The upper waist frame of a 270 kg drone is a rectangle with a block at each corner. This piece closes the rectangle at the tail.

- It joins the two rear blocks. Their facing sides are 546 mm apart, square to the piece and parallel.
- Each block is 32 mm high, and the piece must lie level with its top and bottom, because a second frame bolts on directly below.
- The blocks are 6061 aluminium, pocketed from below. The sides that this piece meets are 4 mm thick.
- Load: at most 2.2 kN along its length, in a hard touchdown. Nothing hangs on it between its ends.
- Wet weather and spilt petrol.
- Yearly need: 40.

Only a force along the piece has to be carried, so this can be a light tube. A 32 × 32 mm box matches the blocks' height and leaves a flat underside for the frame below.

With a 1.5 mm wall it has about 175 mm² of metal, and 2.2 kN gives 13 MPa. That is far below the 110 MPa at which 6061 yields beside a weld, so a thicker wall would only add mass.

It is 6061-T6 like the blocks, and is welded to them. The block faces are parallel, so the tube is simply sawn square at 546 mm. The welds seal both ends, and one 3 mm hole in a side face vents the tube meanwhile. The beads on the underside must be dressed flush, or they hold the two frames apart.

Left open, the vent would let in rain and petrol, which cannot drain from a hole halfway up the side. So once the frame is welded and painted, the 3 mm hole is filled flush with petrol-proof sealant.

The model, in CadQuery:

```python
"""End rail. X runs along it from the middle of one end. Fitted, Y points up and Z to the tail, so the vent at -Z is in a side face."""

import cadquery as cq

RAIL = 32
CROSS_RAIL_BOX = (RAIL, RAIL, 1.5, 4)  # (w, h, wall, r)
WAIST_Y = 300  # the blocks' middle, from the centre line
BLOCK_W = 54
VENT_D = 3  # lets the air out of a tube while it is welded shut; filled with petrol-proof sealant after painting

w, h, wall, r = CROSS_RAIL_BOX
length = 2 * (WAIST_Y - BLOCK_W / 2)
vent_x = round(length * 0.3)

bore = (
    cq.Workplane("YZ")
    .rect(w - 2 * wall, h - 2 * wall)
    .extrude(length)
    .edges("|X")
    .fillet(r - wall)
)
vent = cq.Workplane("XY", origin=(vent_x, 0, -h / 2)).circle(VENT_D / 2).extrude(h / 2)

result = (
    cq.Workplane("YZ")
    .rect(w, h)
    .extrude(length)
    .edges("|X")
    .fillet(r)
    .cut(bore)
    .cut(vent)
)
```
